- The thin, elastic gear of a strain wave reducer. It stands still while an oval bearing bends it.
- Datum: the rear face of the bearing ring it is clamped against; forward is positive.
- That ring has a 90 mm recess, 1.2 mm deep, for centring. Twelve M4 bolts and, midway between some of them, four M3 × 8 screws from behind lie on a 102 mm circle; the pilot is 110 mm.
- A turning ring of 66 mm bore begins at +2 mm. The gear is put in through it from behind.
- The bearing, 61.3 mm outside and 9 mm wide, with edges chamfered by 0.2 mm, is centred at +24.8 mm. It bends the gear 0.4 mm out and in.
- Mating gear: 162 internal teeth, module 0.4, tips on 63.6 mm, roots on 65.2 mm, from +16.5 to +29.5 mm.
- 63 N m rated, 255 N m momentary, with 330 N thrust; 4.2 billion bends.
- 10,000 a year.

Billions of bends call for a thin wall, a smooth surface and tough steel: 42CrMo4, forged, tempered to 36 HRC, turned, hobbed and polished, all while round.

An outward flange, 3 mm thick, reaches the bolts and leaves the M3 screws 5 mm of thread. Its 90 mm register is ground to the ring's recess.

The tube is 0.4 mm thick. The diaphragm thins to 0.2 mm on a 77 mm circle, so that it bends there and not at the 1.3 mm corner. Torque shear at this waist is about 140 MPa at 255 N m. The diaphragm's front stays 1 mm clear of the turning ring.

Two lobes need two teeth fewer than the mating gear, so there are 160, with tips on 64 mm, which pass the 66 mm bore. The bent tube opens like a cone. The flanks therefore taper by 0.4 degrees both ways from a crown 7.5 mm behind the mouth, and the tips fall by 0.2 mm. A small cone in the mouth lets the oval bearing in.

CAD program (build123d, mm):

```python
"""Flexspline. A hat: toothed mouth, thin tube, waisted diaphragm and flange.

z = 0 is the flange's rear face, 3 mm behind the brief's datum; forward is +z.
"""

from math import acos, cos, degrees, pi, radians, sin, tan
from build123d import *

BODY_D = 110  # size 25 housing pilot, h7
BODY_PCD, BODY_BOLTS = 102, 12
M4_CLEAR = 4.5
M3_CLEAR = 3.4
SCREWS = 4  # M3, midway between bolt holes
SCREW_HEAD_H = 3
BURR, EDGE, LEAD_IN = 0.15, 0.3, 0.5  # chamfers
PILOT_PLAY = 0.005  # of the ground register in the ring's recess, paired by size
MODULE = 0.4
FLEX_TEETH = 160
PRESSURE_ANGLE = 25
TOOTH_W = 13
FLEX_ROOT_D, FLEX_TIP_D = 62.5, 64
FLEX_SHIFT = (FLEX_ROOT_D / MODULE - FLEX_TEETH) / 2 + 1.25
ROOT_ROUND = 0.09  # height of the arc that rounds each root
CROWN_BACK, TAPER_ANGLE = 7.5, 0.4  # the crown's distance from the mouth
TIP_LAND, TIP_SLOPE_END, TIP_RELIEF = 4, 8, 0.2  # the tips fall by this much between these distances from the mouth
FLEX_BORE = 61.3
FLANGE_T = 3
FLEX_WALL, FLEX_CORNER, TOOTH_RUNOUT = 0.4, 1.3, 2
WAIST_D, WAIST_T, DIAPHRAGM_RIM_T = 77, 0.2, 0.3  # the waisted diaphragm takes the bending off the corner: 190 MPa at most from the wave
MOUTH_LEAD, MOUTH_LEAD_L = 0.25, 0.4  # with the race's own edge, more than the wave, so that the oval finds its way in
RECESS_D, RECESS_FILLET = 88, 0.8
REGISTER_D = 90
REGISTER_H = 1
DECK = FLANGE_T + REGISTER_H  # front of the diaphragm
SPLINE_T = 10
OUTER_H = 17.5
NECK_H = 2  # the inner ring stands this far out of the outer one
DIAPHRAGM_GAP = 1
INNER_RISE = REGISTER_H + DIAPHRAGM_GAP
INNER_H = OUTER_H + NECK_H - INNER_RISE
Z_FLANGE = SCREW_HEAD_H
Z_OUTER = Z_FLANGE + FLANGE_T
Z_INNER = Z_OUTER + INNER_RISE
Z_SPLINE = Z_INNER + INNER_H
Z_FRONT = Z_SPLINE + SPLINE_T
FLEX_L = Z_FRONT - Z_FLANGE


def polar(r, angle):
    return r * cos(radians(angle)), r * sin(radians(angle))


def bolt_circle(pcd, count):
    """Holes for the host's bolts; the unit's own screws lie between them, on the X and Y axes."""
    return PolarLocations(pcd / 2, count, start_angle=180 / count)


def screw_circle(pcd):
    return PolarLocations(pcd / 2, SCREWS)


def flank_relief(back):
    """How far the taper sets each of the flexspline's flanks in, so far back from its mouth."""
    return abs(back - CROWN_BACK) * tan(radians(TAPER_ANGLE))


def flex_half_tooth(r, back):
    """Half the angle, in degrees, of a flexspline tooth at the radius r, so far back from the mouth."""
    alpha, pitch = radians(PRESSURE_ANGLE), MODULE * FLEX_TEETH / 2
    there = acos(pitch * cos(alpha) / r)
    return degrees((pi / 2 + 2 * FLEX_SHIFT * tan(alpha)) / FLEX_TEETH + (tan(alpha) - alpha) - (tan(there) - there) - flank_relief(back) / pitch)


def flex_gap(back):
    """Section of the gap that follows the flexspline's tooth on the X axis, so far back from the mouth."""
    root, pitch = FLEX_ROOT_D / 2, 360 / FLEX_TEETH
    radii = (root + ROOT_ROUND, (FLEX_ROOT_D + FLEX_TIP_D) / 4, FLEX_TIP_D / 2 + BURR)
    near = [polar(r, flex_half_tooth(r, back)) for r in radii]
    far = [polar(r, pitch - flex_half_tooth(r, back)) for r in radii]
    with BuildSketch(Plane.XY.offset(FLEX_L - back)) as gap:
        with BuildLine():
            ThreePointArc(*near)
            Line(near[-1], far[-1])
            ThreePointArc(*far)
            ThreePointArc(far[0], polar(root, pitch / 2), near[0])
        make_face()
    return gap.sketch


# round, as it is cut and as it lies free; in the unit the oval bearing springs it 0.4 mm out and in at the bearing's centre
r, bore, tube, tip, recess = BODY_D / 2, FLEX_BORE / 2, FLEX_BORE / 2 + FLEX_WALL, FLEX_TIP_D / 2, RECESS_D / 2
register, foot, band, rim = (REGISTER_D - PILOT_PLAY) / 2, DECK + FLEX_CORNER, FLEX_L - TOOTH_W, DECK - DIAPHRAGM_RIM_T
sections = [flex_gap(back) for back in (-EDGE, CROWN_BACK, TOOTH_W + TOOTH_RUNOUT)]
with BuildPart() as gap:
    loft(sections, ruled=True)
with BuildPart() as flexspline:
    with BuildSketch(Plane.XZ):
        with BuildLine():
            flange = Polyline((recess, rim - RECESS_FILLET), (recess, EDGE), (recess + EDGE, 0), (r - EDGE, 0), (r, EDGE), (r, FLANGE_T - EDGE),
                              (r - EDGE, FLANGE_T), (register, FLANGE_T), (register, DECK - BURR), (register - BURR, DECK), (tube + FLEX_CORNER, DECK))
            wall = Polyline((tube, foot), (tube, band - TOOTH_RUNOUT), (tip - TIP_RELIEF, band), (tip - TIP_RELIEF, FLEX_L - TIP_SLOPE_END),
                            (tip, FLEX_L - TIP_LAND), (tip, FLEX_L - LEAD_IN), (tip - LEAD_IN, FLEX_L), (bore + MOUTH_LEAD, FLEX_L),
                            (bore, FLEX_L - MOUTH_LEAD_L), (bore, foot))
            RadiusArc(flange @ 1, wall @ 0, FLEX_CORNER)
            corner = RadiusArc(wall @ 1, (tube + FLEX_CORNER, DECK - FLEX_WALL), -FLEX_CORNER - FLEX_WALL)
            waist = ThreePointArc(corner @ 1, (WAIST_D / 2, DECK - WAIST_T), (recess - RECESS_FILLET, rim))
            RadiusArc(waist @ 1, flange @ 0, RECESS_FILLET)
        make_face()
    revolve(axis=Axis.Z)
    with Locations((0, 0, FLANGE_T)):
        with bolt_circle(BODY_PCD, BODY_BOLTS):
            Hole(M4_CLEAR / 2)
        with screw_circle(BODY_PCD):
            Hole(M3_CLEAR / 2)
    with PolarLocations(0, FLEX_TEETH):
        add(gap.part, mode=Mode.SUBTRACT)

result = flexspline.part
```
